At each top corner of the cell's walls, the fascia's top flange needs a ledge under its free edge, so that it isn't pressed down beside the post. Take the post's face as x = 0 and the flange's underside as z = 0. The post has two M6 threads, 24 and 44 mm below the flange and 46 mm in from the fascia's outer face. The flange reaches only 28 mm in from that face, so its edge lies 18 mm to one side of the threads. At the other end of a wall it lies on the other side. Support the edge for about 90 mm from the post. Allow for a hand's push of 50 N at the far end. The hall is dry. We need 240 a year, and one piece should fit every corner.

The ledge has to reach sideways past the screw line by more than 18 mm, to either hand. I therefore make it symmetrical: a wing 46 mm wide near the post, tapering to 38 mm at 95 mm out. It lies 5 mm under the flange's edge at the root and 1 mm near the tip, which is little, so the fascia must sit true.

Laser-cut and folded 304 sheet, 3 mm thick, gives wing and upright in one piece and needs no paint. The upright is 32 mm wide and 56 mm long, with two 6.6 mm holes for the post's threads. A push of 50 N at the tip makes 4.75 N m in the upright; over the 25.4 × 3 mm left beside a screw hole that is 125 N/mm², about 60 % of what 304 bears before it yields. The bend's inside radius is 4 mm, and the wing's corners are rounded to 5 mm.

The model, in build123d:

```python
"""Fascia hanger. A corner bracket under the fascia's top flange."""

from itertools import pairwise
from build123d import *

CLEAR = {3: 3.4, 4: 4.5, 5: 5.5, 6: 6.6, 8: 9, 10: 11, 22: 22.5}
HANGER_T = 3
HANGER_L = 95
HANGER_W = 32
PX = (1, 0, 0)


def both(size):
    return (-size, size)


def facing(point, z, x=None):
    return Plane(point, x_dir=x, z_dir=z).location


def seats(way, xs, ys, zs):
    """A grid of places whose z points along way: where screws bear, with their heads that way."""
    xs, ys, zs = (v if isinstance(v, (tuple, list, range)) else [v] for v in (xs, ys, zs))
    return [facing((x, y, z), way) for x in xs for y in ys for z in zs]


def on(places, spots):
    """Each spot on each place."""
    places, spots = (v if isinstance(v, list) else [v] for v in (places, spots))
    return [place * spot for place in places for spot in spots]


HANGER_SEATS = seats(PX, HANGER_T, 0, (-24, -44))
CUT = Mode.SUBTRACT
STANDING = (Align.CENTER, Align.CENTER, Align.MIN)


def disc(d, z0, z1, spots=Pos(), mode=Mode.ADD):
    """A cylinder from z0 to z1 along the z of each spot."""
    with Locations(on(spots, Pos(0, 0, min(z0, z1)))):
        Cylinder(d / 2, abs(z1 - z0), align=STANDING, mode=mode)


def holes(spots, d, depth, start=0):
    """Holes that run from start to depth below each seat. Threads are drawn at their major diameter."""
    disc(d, -depth, -start, spots, CUT)


def folded(points, t, plane, span, r=None):
    """A strip bent along the points, with its metal to their left, extruded over span. The inside radius is t unless given."""
    corners, r = [Vector(p) for p in points], r or t
    normals = [Vector(a.Y - b.Y, b.X - a.X).normalized() for a, b in pairwise(corners)]
    with BuildSketch(plane.offset(span[0])) as strip:
        with BuildLine():
            for depth in (0, t):
                last = corners[0] + normals[0] * depth
                for corner, (a, b) in zip(corners[1:], pairwise(normals)):
                    to_centre = r + t if a.cross(b).Z > 0 else -r
                    centre = corner + (a + b) / (1 + a.dot(b)) * to_centre
                    bend = [centre + way.normalized() * (depth - to_centre) for way in (a, a + b, b)]
                    Line(last, bend[0])
                    ThreePointArc(*bend)
                    last = bend[2]
                Line(last, corners[-1] + normals[-1] * depth)
            for end in (0, -1):
                Line(corners[end], corners[end] + normals[end] * t)
        make_face()
    extrude(strip.sketch, span[1] - span[0], dir=plane.z_dir)


with BuildPart() as hanger:
    folded([(20, 0), (0, 0), (0, -56)], HANGER_T, Plane.XZ, both(HANGER_W / 2), r=4)
    with BuildSketch() as wing:
        Polygon((14, -23), (HANGER_L, -19), (HANGER_L, 19), (14, 23), align=None)
        fillet(wing.vertices(), 5)
    extrude(amount=-HANGER_T)
    holes(HANGER_SEATS, CLEAR[6], HANGER_T)

result = hanger.part
```
